We need the foot that a user turns by hand to level a small brass sundial. It runs in an M5 x 0.8 bush 6.3 mm long. Take the bush's top face as datum. Screwed right down, the foot must hold that face 20 to 25 mm above the table. From there it must wind up at least 10 mm with the bush still full of thread. The worst load is 12 N straight down, on wood or stone.

The dial's edge comes within 8 mm of the screw's axis, so keep any head inside that radius. It is turned with finger and thumb from above and seen from all sides, so it should look right on an old instrument. Quantity: 4,500 a year.

A 23 mm shank under the head puts the bush's face 23 mm above the table. The thread runs to 19.5 below the head; less the 6.3 of the bush, that leaves 13.2 mm of travel before the tapered toe enters the bush.

The head is 12 mm across and 3.5 high, 2 mm inside the limit all round. Its rim has 52 straight teeth, 0.35 deep, for grip. A 0.6 mm groove divides them into two bands, and both edges are bevelled at 45°.

Under the head, a relief 1.2 long and 3.8 across lets the threading tool run out and the head come down flat. The last 3.5 mm tapers to a 2.8 mm toe. Twelve newtons on that is only 2 MPa on the table.

It is C360 brass, turned and threaded from rod that is bought already knurled, so no knurling is needed at 4,500 a year.

The part in FreeCAD (millimetres):

```python
"""Levelling screw."""

import math

import FreeCAD as App
import Part
from FreeCAD import Vector

EDGE = 0.3  # chamfer of turned pieces
LEG_D, LEG_L = 5, 23  # M5
TOE_L, TOE_D, LEG_ROOT = 3.5, 2.8, 3.8
LEG_RELIEF = 1.2
KNOB_D, KNOB_H, KNOB_GROOVE, KNOB_GROOVE_D = 12, 3.5, 0.6, 11
TEETH, TOOTH_DEPTH = 52, 0.35  # straight knurl


def polar(r, angle):
    return Vector(r * math.cos(math.radians(angle)), r * math.sin(math.radians(angle)), 0)


def polygon_face(points):
    return Part.Face(Part.makePolygon(points + points[:1]))


def turned(profile):
    """A solid of revolution about z from (diameter, z)."""
    face = polygon_face([Vector(d / 2, 0, z) for d, z in profile])
    return face.revolve(Vector(0, 0, 0), Vector(0, 0, 1), 360)


def knurl_outline():
    return [polar(KNOB_D / 2 - TOOTH_DEPTH * (k % 2), 180 * k / TEETH) for k in range(2 * TEETH)]


toe, lead, rim = TOE_L - LEG_L, (LEG_D - LEG_ROOT) / 2, KNOB_D - 2 * EDGE

groove_base = Vector(0, 0, (KNOB_H - KNOB_GROOVE) / 2)
groove = Part.makeCylinder(KNOB_D, KNOB_GROOVE, groove_base).cut(
    Part.makeCylinder(KNOB_GROOVE_D / 2, KNOB_GROOVE, groove_base)
)
knob = (
    polygon_face(knurl_outline())
    .extrude(Vector(0, 0, KNOB_H))
    .common(turned([(0, 0), (rim, 0), (rim + KNOB_H, KNOB_H / 2), (rim, KNOB_H), (0, KNOB_H)]))
    .cut(groove)
)
leg = knob.fuse(
    turned([
        (0, -LEG_L),
        (TOE_D, -LEG_L),
        (LEG_ROOT, toe - lead),
        (LEG_D, toe),
        (LEG_D, -LEG_RELIEF),
        (LEG_ROOT, -LEG_RELIEF),
        (LEG_ROOT, 0),
        (0, 0),
    ])
).removeSplitter()

result = leg
Part.show(result)
```
